A solenoid valve's plunger hangs on a spring and would ring after each change of current. A small part between plunger and guide tube must calm it.

- Plunger: 6.8 mm diameter, with a groove 1.2 mm wide and 4.2 mm across its floor. The groove's flanks rise to 5.2 mm diameter, and that relief runs 0.6 mm to each side.
- The part is slipped on over the plunger's plain 6.8 mm end.
- Tube: 7 mm bore with a tapered mouth of 7.6 mm. It slides down over the part at assembly.
- Stroke: 0.2 mm, over which the part may add no more than 2 N/mm.
- Gas must pass freely, so that none is trapped above the plunger.
- Dry gas, 0 to 50 °C.
- Quantity: 2,000 a year.

Rubber that flexes between plunger and tube takes energy out of each swing without a sliding fit. Silicone of 40 Shore A is soft enough for the rate limit. It also stretches from 4.2 to 6.8 mm, 62%, to pass over the plunger's end.

A full ring touching the tube would seal it. So the body is only 6 mm across, 0.5 mm clear of the bore, and three round lobes of 1.6 mm reach out to it. Gas passes between them. Three contacts also centre the plunger.

The lobe tips lie on 7.3 mm, so each is pressed in by 0.15 mm. That is estimated to grip with 0.6 N and add 1.5 N/mm, flexing at least 0.25 mm before it slides. Both figures need a test. The 0.2 mm stroke stays inside that flex.

The part is 1.2 mm thick throughout, to fill its groove, and flat on both faces, so a plain two-part compression mould makes it.

The model, in build123d:

```python
"""Damper. Three soft lobes, 40 Shore A, grip the tube with 0.6 N and flex 0.25 either way at 1.5 N/mm before they slide; gas passes between them."""

from build123d import *

DAMPER_T = 1.2
DAMPER_ID = 4.2
DAMPER_OD = 6
LOBE_D = 1.6
LOBE_GRIP = 0.15
TUBE_ID = 7

with BuildPart() as p:
    with BuildSketch():
        Circle(DAMPER_OD / 2)
        with PolarLocations((TUBE_ID - LOBE_D) / 2 + LOBE_GRIP, 3):
            Circle(LOBE_D / 2)
        Circle(DAMPER_ID / 2, mode=Mode.SUBTRACT)
    extrude(amount=DAMPER_T)

result = p.part
```
